- Last pinion of a servo's gear train. It takes 1.2 N m at stall from a wheel fixed on it and drives the output gear.
- Datum: its lower end, on the axis of a fixed pin, 2.48 mm across, on which it turns at about 273 rpm in grease.
- Output gear: 33 teeth, module 0.5, shift -0.4, 11 mm away, heights 0 to 5.2. The ratio is 3:1.
- The wheel is a separate hard steel disc at heights 5.5 to 8.5. It grips over about 1.5 mm, must not slip, and is too brittle for a press fit.
- A fixed bush faces the top end at 8.6.
- The shop cannot grind bores under 3 mm.
- 1,500 a year.

A ratio of 3:1 against 33 teeth gives 11. They are shifted out by 0.4, the opposite of the output gear's shift, which keeps the 11 mm centres and thickens the roots. The root circle is 4.65 mm, so 1.07 mm of steel stands round the 2.5 mm bore.

The part is stainless 420, turned, hobbed along its full 8.5 mm and air-hardened to 54 HRC. The bore is reamed before hardening, since it is too small to grind here.

The upper 3 mm of the teeth are turned down to 5.9 mm. What is left, 0.62 mm high, is a ready-made key for the wheel's hole. Above the root fillets 0.37 mm of flank is left, and over 1.5 mm of grip it bears about 1,200 / 2.77 / (11 x 0.37 x 1.5) = 71 MPa, so the bond only has to keep the wheel in place. Chamfers of 0.3 mm lead in pin and wheel.

CAD program (build123d, mm):

```python
"""Third pinion."""

from collections import namedtuple
from math import acos, cos, degrees, pi, radians, sin, tan
from build123d import *

LEAD_IN, THIN_LEAD_IN = 0.3, 0.15
Gear = namedtuple("Gear", "module teeth shift backlash topped", defaults=(0.01, 0))  # backlash: off the tooth's thickness; topped: off the tip diameter
PRESSURE_ANGLE = 20
PINION_3 = Gear(0.5, 11, 0.4)
FACE_1, FACE_2, FACE_3, FACE_4, WHEEL_GAP = 1.1, 1.6, 3, 5.2, 0.3
STUB_3 = 5.9
GEAR_1_Z = 24.4
CENTRE_BORE = 2.5
WHEEL_2_Z = GEAR_1_Z + FACE_1 + WHEEL_GAP
OUTPUT_Z = WHEEL_2_Z + FACE_2 + WHEEL_GAP
WHEEL_TOP = OUTPUT_Z + FACE_4
WHEEL_3_Z = WHEEL_TOP + WHEEL_GAP
GEAR_TOP = WHEEL_3_Z + FACE_3
UP = (Align.CENTER, Align.CENTER, Align.MIN)


def level(z):
    return Plane.XY.offset(z)


def sinks(places, d, z, way, size=LEAD_IN):
    """Chamfers at the mouths of holes that open upward (way 1) or downward (way -1)."""
    with BuildPart(mode=Mode.PRIVATE) as cones:
        with Locations(*[Location((x, y, z), (90 + 90 * way, 0, 0)) for x, y in places]):
            Cone(d / 2 + size, d / 2, size, align=UP)
    return cones.part


def end_break(d, z, way, size=LEAD_IN):
    """What a chamfer takes off the upper (way 1) or lower (way -1) end of a round or toothed piece."""
    with BuildPart(mode=Mode.PRIVATE) as cut:
        with BuildSketch(Plane.XZ):
            Polygon((d / 2 - 2 * size, z + way * size), (d / 2 + size, z - 2 * way * size), (d / 2 + size, z + way * size), align=None)
        revolve(axis=Axis.Z)
    return cut.part


def tip_d(gear):
    return gear.module * (gear.teeth + 2 + 2 * gear.shift) - gear.topped


def root_d(gear):
    return gear.module * (gear.teeth - 2.5 + 2 * gear.shift)


def flank(gear, tip):
    """Points (radius, half the tooth's angle) up one involute flank, from the root's fillet to that tip diameter."""
    pressure, pitch_r = radians(PRESSURE_ANGLE), gear.module * gear.teeth / 2
    base_r, root_r = pitch_r * cos(pressure), root_d(gear) / 2
    thickness = gear.module * (pi / 2 + 2 * gear.shift * tan(pressure)) - gear.backlash
    start = max(base_r, root_r + 0.4 * gear.module)
    points = []
    for r in (start + (tip / 2 - start) * k / 4 for k in range(5)):
        roll = acos(min(base_r / r, 1))
        points.append((r, thickness / (2 * pitch_r) + tan(pressure) - pressure - tan(roll) + roll))
    return points


def toothed(gear, tip=None):
    """The outline of a spur gear, with a tooth on +x."""
    rise, root_r, pitch = flank(gear, tip or tip_d(gear)), root_d(gear) / 2, 2 * pi / gear.teeth
    at = lambda r, angle: (r * cos(angle), r * sin(angle))
    (foot_r, foot), (tip_r, land) = rise[0], rise[-1]
    with BuildLine(mode=Mode.PRIVATE) as tooth:
        for side in (-1, 1):
            Spline(*[at(r, side * half) for r, half in rise])
        ThreePointArc(at(tip_r, -land), at(tip_r, 0), at(tip_r, land))
        ThreePointArc(at(foot_r, foot), at(root_r, pitch / 2), at(foot_r, pitch - foot))
    return Face(Wire([edge.rotate(Axis.Z, k * degrees(pitch)) for k in range(gear.teeth) for edge in tooth.edges()]))


def bore_lead_in(gear, bore):
    return LEAD_IN if root_d(gear) - bore > 4 * LEAD_IN else THIN_LEAD_IN


gear = PINION_3
length = GEAR_TOP - OUTPUT_Z
bore = CENTRE_BORE
stub_d = STUB_3
stub = (WHEEL_3_Z - OUTPUT_Z, GEAR_TOP - OUTPUT_Z)

with BuildPart() as part:
    with BuildSketch():
        add(toothed(gear))
        Circle(bore / 2, mode=Mode.SUBTRACT)
    extrude(amount=length)
    if stub:
        with BuildSketch(level(stub[0])):
            Circle(tip_d(gear))
            Circle(stub_d / 2, mode=Mode.SUBTRACT)
        extrude(amount=stub[1] - stub[0], mode=Mode.SUBTRACT)
    for z, way in ((0, -1), (length, 1)):
        add(end_break(stub_d if stub and z in stub else tip_d(gear), z, way), mode=Mode.SUBTRACT)
        add(sinks([(0, 0)], bore, z, way, bore_lead_in(gear, bore)), mode=Mode.SUBTRACT)

result = part.part
```
